A satellite receiver with a built-in compass is to sit on top of a thin mast on a drone. The part wanted joins the two.

- Below: a 5 mm carbon rod, upright, joined for good.
- Above: the receiver, 40 g, with a flat round base 36 mm across. It is held by a double-sided pad and must come off for replacement.
- The base must sit square to the rod.
- Manoeuvres reach 2.5 g in any direction, about 1 N on the receiver, 9 mm above its base.
- Nothing magnetic near the compass, and as little mass as is practical at the top of the mast.
- Rain, sun and vibration from the rotors.
- Quantity: 100 a year.

Square to the rod means that socket and seat should come from one axis, so I turn the head from bar. 6061-T6 doesn't disturb the compass, and anodising protects it.

The seat is a disc 37 mm across, which gives the whole 36 mm base a place for its pad, and only 1.5 mm thick to save mass. Under it a cone narrows from 14 to 8 mm and stiffens the thin disc where the rod pushes.

The rod is bonded 10 mm deep in a 5.1 mm socket, which gives about 157 mm² of glue. The load there is small: 1 N at 22 mm above the socket's mouth is 22 N mm. Above the socket 3 mm of metal stays closed, so the top face is unbroken for the pad and water can't run down into the joint.

The model, in FreeCAD:

```python
"""Mast head."""

import FreeCAD as App
import Part
from FreeCAD import Vector

ROD_BORE = 5.1
HEAD_SOCKET = 10
MAST_HEAD_H = 13
MAST_HEAD_CONE = (8, 14)
MAST_DISC_D = 37
MAST_DISC_T = 1.5


def turned(*outline):
    """Solid of revolution about z from (radius, height) points."""
    points = [Vector(r, 0, z) for r, z in outline]
    face = Part.Face(Part.makePolygon(points + points[:1]))
    return face.revolve(Vector(0, 0, 0), Vector(0, 0, 1), 360)


disc_z = MAST_HEAD_H - MAST_DISC_T

result = turned((ROD_BORE / 2, 0), (MAST_HEAD_CONE[0] / 2, 0), (MAST_HEAD_CONE[1] / 2, disc_z), (MAST_DISC_D / 2, disc_z), (MAST_DISC_D / 2, MAST_HEAD_H),
              (0, MAST_HEAD_H), (0, HEAD_SOCKET), (ROD_BORE / 2, HEAD_SOCKET))
Part.show(result)
```
